Between a belt axis's drive head and its gearbox sits an adapter that centres one on the other and carries 15 kg of gearbox and motor, with 25 Nm of weight moment and 30 Nm of torque. Taking the head's round seating face, 110.6 mm wide and sunk 0.5 mm, as datum: an 80 mm bore goes inward, where a bearing's outer ring ends at 4.5 mm and needs 0.2 mm of end play, a 50 mm shaft turns in the middle, and M6 screws come from inside through three holes on a 98 mm circle at 60, 180 and 300°. The gearbox has an 80 mm pilot 4 mm long and four M8 threads, 16 mm deep, on a 100 mm circle at 45°; 1,000 a year.

Both centrings are round and share one axis, so this is a turned part, in 6061-T6, drilled and tapped afterwards. It stays bare, so that the joint conducts to earth.

On the head's side a 79.96 mm spigot, 4.3 mm long, enters the bearing bore. It centres the flange and also stops the bearing, with the 0.2 mm of play asked for. The 62 mm bore clears the shaft and the bearing's inner ring. On the other side a recess 4.5 mm deep takes the gearbox pilot.

The two bolt circles nearly coincide, so the screws stand at different angles. Four M8 go in first from the head's side, their heads sunk in 14 mm counterbores; the M6 threads lie between, with 3 mm of metal at the closest. At 6 Nm each M6 pulls about 5 kN. Friction at 0.1 then holds 3 x 5,000 x 0.1 x 0.049 = 73 Nm, over twice the torque.

The model, in CadQuery:

```python
"""Gearbox flange."""

import cadquery as cq

GUIDE_HOLE_D = 8.5
HEAD_W = 100
FACE_D, FACE_DEPTH, FACE_PCD = 110, 0.5, 98
FACE_Y = HEAD_W / 2 - FACE_DEPTH
SEAT_D = 80
BEARING_W = 16
BEARING_Y = 29
SHOULDER_Y = BEARING_Y + BEARING_W
END_PLAY = 0.2
FLANGE_D, FLANGE_L, FLANGE_BORE, FLANGE_STEP = 118, 19.5, 62, 1
FLANGE_SPIGOT = FACE_Y - SHOULDER_Y - END_PLAY
FLANGE_CBORE_D, FLANGE_CBORE = 14, 7.5
GEAR_PILOT_D = 80
GEAR_PILOT_L = 4
GEAR_PCD = 100

PILOT_PLAY = 0.04
FLANGE_RECESS = GEAR_PILOT_L + 0.5

spigot, rim, pilot = (SEAT_D - PILOT_PLAY) / 2, FLANGE_D / 2, GEAR_PILOT_D / 2
flange = (
    cq.Workplane("XZ")
    .polyline([
        (FLANGE_BORE / 2, -FLANGE_SPIGOT),
        (spigot - 0.3, -FLANGE_SPIGOT),
        (spigot, 0.3 - FLANGE_SPIGOT),
        (spigot, 0),
        (FACE_D / 2, 0),
        (FACE_D / 2, FLANGE_STEP),
        (rim - 0.5, FLANGE_STEP),
        (rim, FLANGE_STEP + 0.5),
        (rim, FLANGE_L - 1),
        (rim - 1, FLANGE_L),
        (pilot + 0.5, FLANGE_L),
        (pilot, FLANGE_L - 0.5),
        (pilot, FLANGE_L - FLANGE_RECESS),
        (FLANGE_BORE / 2, FLANGE_L - FLANGE_RECESS),
    ])
    .close()
    .revolve(360, (0, 0), (0, 1))
    .copyWorkplane(cq.Workplane("YX"))
    .polarArray(GEAR_PCD / 2, 45, 360, 4)
    .cboreHole(GUIDE_HOLE_D, FLANGE_CBORE_D, FLANGE_CBORE)
    .copyWorkplane(cq.Workplane("XY", origin=(0, 0, FLANGE_L)))
    .polarArray(FACE_PCD / 2, 180, 360, 3)
    .hole(6)
)

result = flange
```
